Two-part resin leaves a valve through a nose and enters a throw-away static mixer. This nut clamps the mixer on. The datum is the flat shoulder at the root of the nose; up is toward the valve.
- Below the shoulder: a two-hole nose, 7 long and 13 to 14 across, which enters the mixer's bell.
- Above it: a male 7/8-14 UNF thread in plain aluminium, from 2 to 8.7 up. The valve's underside is at 11.5.
- Mixers: a flange 2 to 4 thick and up to 20 across, on a body up to 17 across.
- A clogged mixer sees 20 bar; take it over the full 20 mm flange, 628 N.
- Mixers are changed several times a shift, by hand or spanner, often with cured resin on the nut.
- 400 nuts a year.

Frequent changes and cured resin call for a hard nut with spanner faces. Stainless 303, turned from hexagon bar, gives both: the 25 mm hexagon needs no milling. The plain aluminium thread it turns on needs grease against galling.

The lip is 4 thick with a 17.5 hole for the mixer's body. A 20 mm flange bears on a ring of 74 mm², so 628 N makes 8.5 MPa.

Above the lip, a 20.4 bore takes the widest flange. The thread begins 6.8 from the lower end and runs to the top of the 16.5 mm nut. With a 2 mm flange the nut's top stands 1 mm below the valve; with a 4 mm flange, 3 mm. Either way it never bottoms, and about 6.5 mm of thread stays engaged.

Chamfers of 1.5 take the hexagon's sharp corners off at both ends.

CAD program (OpenSCAD, mm):

```openscad
// Mixer nut. z = 0 is its lower end, which stands 6 below the nose's shoulder with a 2 mm flange and 8 below with a 4 mm one; up is toward the valve.

$fn = 96;

// 7/8-14 UNF, the retaining thread of bell-inlet static mixers
thread_d = 22.225;
thread_pitch = 1.814;
thread_core = round((thread_d - thread_pitch) * 20) / 20;

edge = 0.2;
mixer_nut_z = 2;
mixer_nut_flats = 25;
// the lip stops 1 short of the boss, so it draws up a bell's flange, 2 to 4 thick and up to 20 across
mixer_lip = 4;
mixer_hole = 17.5;
mixer_run_out = 2.8;
manifold_z = 18.5;

mixer_nut_l = manifold_z - mixer_nut_z;
thread_end = mixer_lip + mixer_run_out;
chamfer = 1.5;
eps = 0.01;

function hex_corners(flats) = flats / cos(30);

// A union nut: its lip draws a flange toward the thread.
module nut_section(d, length) {
    polygon([
        [mixer_hole / 2 + edge, 0],
        [d / 2 - chamfer, 0],
        [d / 2, chamfer],
        [d / 2, length - chamfer],
        [d / 2 - chamfer, length],
        [thread_d / 2 + edge, length],
        [thread_d / 2, length - edge],
        [thread_d / 2, thread_end],
        [thread_core / 2, thread_end],
        [thread_core / 2, mixer_lip],
        [mixer_hole / 2, mixer_lip],
        [mixer_hole / 2, edge]
    ]);
}

module hexagon(flats, z0, z1) {
    translate([0, 0, z0])
        cylinder(d = hex_corners(flats), h = z1 - z0, $fn = 6);
}

intersection() {
    rotate_extrude()
        nut_section(hex_corners(mixer_nut_flats) + 0.1, mixer_nut_l);
    hexagon(mixer_nut_flats, -eps, mixer_nut_l + eps);
}
```
